Design the upper cover of a wheeled robot's base, 100 a year, for rooms where it is wiped down and leaned on by hand. Positions are from the base's centre, y to the rear, heights from the floor. The base outline is 620 × 770 mm with 140 mm corner radii, and the side skirts below end at 245. In front of y −225 the skirt dips to 225, and a dark visor, set in 27 mm from the outline, fills the band up to 246. Four M5 posts end at 317, at (±215, ±120). A steel plate, 524 × 676 mm, lies beneath at 274. A column 340 mm wide rises from y −30 to 195; behind it electrical boxes reach x ±137 and y 304. The cover must lift past column and boxes once the parts above are removed. The cabinet's four posts at x ±125 and the boxes' plugs and cables stand out as far as y 337. A laser scanner, 58 mm in diameter, stands at (0, −250) and looks out level between 328 and 341.

One large, shallow shell at 100 a year suits vacuum forming: one simple tool, no mould pressure. I use 4 mm ABS that draws down to about 3 mm, then rout the edge and openings.

Forming needs draft, so the upright band leans in by about 3°, and a broad chamfer leads to the top at 320. That is 8 mm below the scanner's window. The lower edge is trimmed at 246.5, a 1.5 mm gap above the side skirts; at the front it ends 0.5 mm higher than the visor.

The main opening is 344 mm wide round the column, with 2 mm at its sides and front, then narrows to 280 mm and runs back to y 312 to clear the boxes. It does not clear the cabinet's posts or the plugs and cables: as drawn, the cover lifts only after the posts are unscrewed and the plugs pulled, and the service instructions must say so. The scanner gets a 61 mm hole in a field sunk 3 mm. A raised brow marks the middle of the front. Four screws pull the top onto the posts, so a hand that leans close to them is carried to the steel plate. The front of the top spans 512 × 299 mm. Left bare, even if all four edges were held, with a plate stiffness of 5,900 N mm a 200 N hand in its middle would give 0.016 × 200 × 299² / 5,900 = 48 mm, of which the sheet's own stretching still leaves about 10 mm. The edge at the column is free and would sink further. So a grid of strips, cut from the same 4 mm sheet, is cemented on edge under the top after forming. It ends 0.5 mm above the steel plate, so that the screws still pull the top onto the posts, and stands on the plate under a hand. Six strips run from y −300 to −38, at x ±52, ±118 and ±185, and two shorter ones behind the scanner leave its lead free. Three cross them: in front of the scanner, at y −160 and along the free edge. The widest bay of the front that a hand can press is then 69 mm, between an outer strip and the chamfer, and gives about 0.017 × 200 × 69² / 5,900 = 2.7 mm, besides the 0.5 mm gap. Beside and behind the column the top is still bare: it is 84 to 116 mm wide there, with a free edge at the opening, and sinks further away from the posts. Before the cover is made, the two outer strips must run on to y 300. The model still ends them at y −38.

The model, in build123d:

```python
"""Deck."""

from functools import cache
from build123d import *

BASE_L = 770
BASE_W = 620
BASE_R = 140
COLUMN_W, COLUMN_FRONT, COLUMN_BACK = 340, -30, 195
CLEAR = {2.5: 2.9, 3: 3.4, 4: 4.5, 5: 5.5, 6: 6.6, 8: 9, 10: 11}  # clearance holes, ISO 273
X, Y, Z = Vector(1, 0, 0), Vector(0, 1, 0), Vector(0, 0, 1)
DOWN = (Align.CENTER, Align.CENTER, Align.MAX)
CUT = Mode.SUBTRACT


def at(x, y, z, way=Z):
    """A place on a face that looks along way; holes and screws go in against it."""
    return Plane((x, y, z), x_dir=Y if abs(way.X) > 0.9 else X - way * way.X, z_dir=way).location


def holes(d, depth, places):
    with Locations(*places):
        Cylinder(d / 2, depth, align=DOWN, mode=CUT)


def block(x, y, z, mode=Mode.ADD):
    with Locations((min(x), min(y), min(z))):
        Box(abs(x[1] - x[0]), abs(y[1] - y[0]), abs(z[1] - z[0]), align=Align.MIN, mode=mode)


def outline(points):
    """A face through points (u, v), or (u, v, radius) where the corner is round."""
    with BuildSketch() as sketch:
        Polygon(*[p[:2] for p in points], align=None)
        for p in points:
            if len(p) > 2 and p[2]:
                fillet(sketch.vertices().sort_by_distance((p[0], p[1], 0))[0], p[2])
    return sketch.sketch.face()


def rounded(u, v, r):
    return [(u[0], v[0], r), (u[1], v[0], r), (u[1], v[1], r), (u[0], v[1], r)]


def wider(box, by, r):
    return rounded(*[(a - by, b + by) for a, b in box], r + by)


def mirrored(half):
    """A closed outline from its half on the side of +u."""
    return [*half, *[(-p[0], *p[1:]) for p in half[::-1] if p[0]]]


def prism(points, span, axis=Z, mode=Mode.ADD):
    """An outline drawn out along an axis: points are (x, y) along Z, (y, z) along X and (x, z) along Y."""
    plane = Plane.XY if axis == Z else Plane.YZ if axis == X else Plane.XZ
    extrude(Pos(axis * min(span)) * (plane * outline(points)), amount=abs(span[1] - span[0]), dir=axis, mode=mode)


SIDE_HALF = COLUMN_W / 2
DECK_TOP = 320
SKIRT_TOP = 245
DECK_WALL, DECK_POSTS = 3, [(x, y) for x in (-215, 215) for y in (-120, 120)]
LIDAR_Y = -250
LIDAR_D = 58
DECK_SIDE = [(17, 206, 0), (21, 281, 6), (54, DECK_TOP, 8)]  # upright band and chamfer: inset, z and radius
DECK_BROW, BROW_Z = ((-65, 65), (-362, -325)), (278, 294)  # where the band rises in the middle of the front
DECK_RECESS, RECESS_DEPTH = ((-195, 195), (-308, -190)), 3  # the shallow field in which the lidar stands


def tub(edge, wall):
    """A body over the footprint, or with wall the room in it. edge runs up its side: (inset, z, radius)."""
    half = Vector(BASE_W / 2 - BASE_R, BASE_L / 2 - BASE_R)
    line = [Vector(BASE_R - inset, z) for inset, z, _ in edge] + [Vector(0, edge[-1][1])]
    inward = [Z.cross((b - a).normalized()) for a, b in zip(line, line[1:])]
    moved = [p + (a + b) * (wall / (1 + a.dot(b))) for p, a, b in zip(line, inward[:1] + inward, inward)]
    side = [(p.X, p.Y, r and r - wall) for p, (*_, r) in zip(moved, edge)]
    low, top = side[0][1], side[-1][1]
    with BuildPart() as part:
        for axis, across, along in ((Y, half.X, half.Y), (X, half.Y, half.X)):
            prism(mirrored([(u + across, *rest) for u, *rest in side]), (-along, along), axis)
        for turn, (u, v) in enumerate(((1, 1), (-1, 1), (-1, -1), (1, -1))):
            corner = Pos(u * half.X, v * half.Y, 0) * Rot(0, 0, 90 * turn)
            revolve(corner * (Plane.XZ * outline([(0, low), *side, (0, top)])), Axis(corner.position, Z), 90)
    return part.part


DECK_LOW = SKIRT_TOP + 1.5
# Strips of 4 mm sheet, cemented under the front of the top, in x and y; they carry a hand to the steel plate
RIB_LOW = 274.5  # 0.5 above that plate
DECK_RIBS = [((x - 2, x + 2), (-300, -38)) for x in (-185, -118, -52, 52, 118, 185)]
DECK_RIBS += [((x - 2, x + 2), (-215, -38)) for x in (-26, 26)]  # on each side of the lidar's lead
DECK_RIBS += [((-half, half), (y - 2, y + 2)) for half, y in ((54, -298), (187, -160), (187, -40))]
DECK_OPENING = mirrored([(SIDE_HALF + 2, COLUMN_FRONT - 2, 5), (SIDE_HALF + 2, COLUMN_BACK + 2, 5), (140, COLUMN_BACK + 2, 5), (140, 312, 15)])


@cache
def deck_body(wall=0):
    with BuildPart() as part:
        extrude(Pos(0, 0, BROW_Z[0]) * outline(wider(DECK_BROW, -wall, 14)), amount=BROW_Z[1] - BROW_Z[0] - wall, dir=Z, taper=8)
        if not wall:
            fillet(part.edges().group_by(Axis.Z)[-1], 2)
        add(tub(DECK_SIDE, wall))
        extrude(Pos(0, 0, DECK_TOP - wall) * outline(wider(DECK_RECESS, 0.4 * wall, 45)), amount=RECESS_DEPTH, dir=-Z, taper=60, mode=CUT)
    return part.part


def deck_screws():
    return [at(x, y, DECK_TOP) for x, y in DECK_POSTS]


with BuildPart() as room:
    add(deck_body(DECK_WALL))
    for rib in DECK_RIBS:
        block(*rib, (RIB_LOW, DECK_TOP), CUT)

with BuildPart() as part:
    add(deck_body())
    add(room.part, mode=CUT)
    block((-400, 400), (-400, 400), (0, DECK_LOW), CUT)
    prism(DECK_OPENING, (0, 400), Z, CUT)
    holes(LIDAR_D + 3, 10, [at(0, LIDAR_Y, DECK_TOP)])
    holes(CLEAR[5], 10, deck_screws())

result = part.part
```
